A sprayer stands on a tray and must not slide off sideways in a corner: 110 N outward. This part stops it at one end. The other end stays open for the pump lever, and the owner decides which, so the part has to fit both ends.

Positions are from the tray's centreline (x), the rear face of its back wall (y) and the top of its floor (z). The floor is 3 mm thick and ends at x = ±187. Behind the back wall, 3 mm side flanges have their outer faces at x = ±195, from y = −41 and from z = 5 to 141. There is a 3/8 in carriage bolt through the flange at y = −22, z = 57, and one down through the floor at x = ±171, y = 137. Necks are 9.6 mm square, 5 mm long.

A trailer rail runs under the floor from y = 10 to 60 and must stay clear. Nothing may reach beyond x = ±260. Outdoor use; 3,000 a year.

One piece for both ends needs a shape that turns into its own mirror image. I use a plate 185 mm long with equal tabs at diagonally opposite corners, bent to opposite sides. Half a turn about the left-right axis swaps left for right. One tab bolts under the floor; the other points outward at the top, to x = 235.

The plate stands against the flange's outer face and reaches 78 mm above the floor. Away from the lower tab its bottom edge is level with the floor's top, so the rail passes freely.

In 3 mm S235, if the lower tab took the whole load, pushed at the plate's mid height, 110 N × 40.5 mm = 4.5 N·m would give 105 MPa across its bolt hole. Each tab narrows from 57 mm at the root to 26 mm.

Laser cutting and two bends make it, then tumbling rounds the edges for hands and for the powder coat. The 10.8 mm square holes leave play for the error of the bends.

CAD program (FreeCAD, mm):

```python
"""Side wall. Origin: its centre. It has the same tab at opposite corners, and so fits either end of the tray."""

import math

import FreeCAD as App
import Part
from FreeCAD import Vector

SHEET = 3
HALF = SHEET / 2
BEND = 2 * SHEET
CORNER_R = 6
SQUARE, SQUARE_R = 10.8, 1  # for the necks of 3/8 in carriage bolts, with room for coat and bends
TRAY_W = 390
SIDE_BOLT_Y, SIDE_BOLT_Z = -22, 57
FLOOR_BOLT_X, FLOOR_BOLT_Y = 171, 137
SIDE_H, TAB_L = 84, 37
SIDE_END, SIDE_CLIP, TAB_TIP = 13, 25, 26
TAB_ROOT = TAB_TIP + TAB_L - BEND
SIDE_L = FLOOR_BOLT_Y - SIDE_BOLT_Y + 2 * SIDE_END
SIDE_X = -TRAY_W / 2 - HALF
SIDE_Z = SIDE_H / 2 - 2 * SHEET

X, Y, Z = Vector(1, 0, 0), Vector(0, 1, 0), Vector(0, 0, 1)


def edges_along(shape, axis):
    """Straight edges parallel to the axis."""
    return [e for e in shape.Edges if e.tangentAt(e.FirstParameter).cross(axis).Length < 1e-6]


def prism(points, direction):
    """Polygon extruded along a vector."""
    return Part.Face(Part.makePolygon(points + points[:1])).extrude(direction)


def square_hole(normal, centre, size=SQUARE):
    """Holes that keep carriage bolts from turning."""
    hole = Part.makeBox(size, size, SHEET, Vector(-size / 2, -size / 2, 0))
    hole = hole.makeFillet(SQUARE_R, edges_along(hole, Z))
    hole.Placement = App.Placement(centre, App.Rotation(Z, normal))
    return hole


rear, top, tip, edge = -SIDE_L / 2, SIDE_H / 2 - HALF, -HALF - TAB_L, SIDE_H / 2 - BEND

# Upper half of the plate, with the outward tab
outline = prism(
    [
        Vector(x, y, edge - HALF)
        for x, y in [
            (HALF, rear),
            (HALF, rear + TAB_ROOT),
            (-HALF - BEND, rear + TAB_ROOT),
            (tip, rear + TAB_TIP),
            (tip, rear),
        ]
    ],
    Z * (2 * BEND),
)
outline = outline.makeFillet(
    CORNER_R, [e for e in edges_along(outline, Z) if e.CenterOfMass.x < tip + HALF]
)

diagonal = math.sqrt(0.5)
bend_x = HALF - BEND
outer_mid = Vector(bend_x + BEND * diagonal, rear, edge + BEND * diagonal)
inner_mid = Vector(bend_x + (BEND - SHEET) * diagonal, rear, edge + (BEND - SHEET) * diagonal)
p = [
    Vector(x, rear, z)
    for x, z in [
        (HALF, edge - HALF),
        (HALF, edge),
        (bend_x, top + HALF),
        (tip, top + HALF),
        (tip, top - HALF),
        (bend_x, top - HALF),
        (-HALF, edge),
        (-HALF, edge - HALF),
    ]
]
profile = Part.Wire(
    [
        Part.LineSegment(p[0], p[1]).toShape(),
        Part.Arc(p[1], outer_mid, p[2]).toShape(),
        Part.LineSegment(p[2], p[3]).toShape(),
        Part.LineSegment(p[3], p[4]).toShape(),
        Part.LineSegment(p[4], p[5]).toShape(),
        Part.Arc(p[5], inner_mid, p[6]).toShape(),
        Part.LineSegment(p[6], p[7]).toShape(),
        Part.LineSegment(p[7], p[0]).toShape(),
    ]
)
tab = Part.Face(profile).extrude(Y * TAB_ROOT).common(outline)
tab = tab.cut(square_hole(Z, Vector(SIDE_X + FLOOR_BOLT_X, rear + SIDE_END, top - HALF)))

plate = prism(
    [
        Vector(-HALF, y, z)
        for y, z in [
            (rear, 0),
            (-rear, 0),
            (-rear, edge - SIDE_CLIP),
            (-rear - SIDE_CLIP, edge),
            (rear, edge),
        ]
    ],
    X * SHEET,
)
plate = plate.makeFillet(
    CORNER_R,
    [e for e in edges_along(plate, X) if e.CenterOfMass.y > 0 and e.CenterOfMass.z > HALF],
)
plate = plate.cut(square_hole(X, Vector(-HALF, rear + SIDE_END, SIDE_BOLT_Z - SIDE_Z)))
wall = plate.fuse(tab).removeSplitter()

result = wall.fuse(wall.mirror(Vector(), X).rotated(Vector(), X, 180)).removeSplitter()
Part.show(result)
```
